- Closes the upper end of an expulsion fuse tube and clamps the fuse link's head, so that all gas leaves at the other end.
- Mates with a bronze neck: M30 x 1.5 external thread, 13 long, flat end face with a 17.5 bore. Behind the thread lies a relief, 27.6 across and 4 long, and then a shoulder 37 across.
- Between neck and cap lies the link's button, 25 diameter and 3 thick. It carries 200 A into the neck and must be squeezed hard.
- When the holder closes, the cap passes through a guide slot 40 wide.
- Removed with a spanner at every link change, on the ground, after years in the rain.

The cap is round, threaded and needed in steady numbers, so it is turned from free-cutting brass bar. Brass also unscrews from bronze after years outdoors, where steel would rust fast.

It is 36 mm across. That leaves 2 mm on each side in the guide slot and 3 mm of wall outside the thread. The length is 22 mm: a 6 mm floor, 3 mm for the button, and 13 mm of thread, the whole length of the neck's. The floor meets the button before the rim meets anything else, so all the tightening goes into the contact.

The floor also takes the blast. Two spanner flats, 32 mm apart, are milled over the first 4 mm only. They lie wholly in the solid floor and leave the threaded wall at full thickness. The outer edges are chamfered 0.8 mm.

The model, in build123d:

```python
"""Cap, drawn floor down: z = 0 is the floor's outer face, which is on top in service."""

from build123d import *

NECK_D = 30
CAP_D, CAP_L, CAP_FLOOR, CAP_FLATS, CAP_FLAT_L = 36, 22, 6, 32, 4
LOW = (Align.CENTER, Align.CENTER, Align.MIN)

with BuildPart() as cap:
    Cylinder(CAP_D / 2, CAP_L, align=LOW)
    chamfer(cap.edges().filter_by(GeomType.CIRCLE), 0.8)
    with Locations((0, 0, CAP_FLOOR)):
        Cylinder(NECK_D / 2, CAP_L, align=LOW, mode=Mode.SUBTRACT)
    with Locations((CAP_FLATS, 0), (-CAP_FLATS, 0)):
        Box(CAP_FLATS, CAP_D, CAP_FLAT_L, align=LOW, mode=Mode.SUBTRACT)  # spanner flats

result = cap.part
```
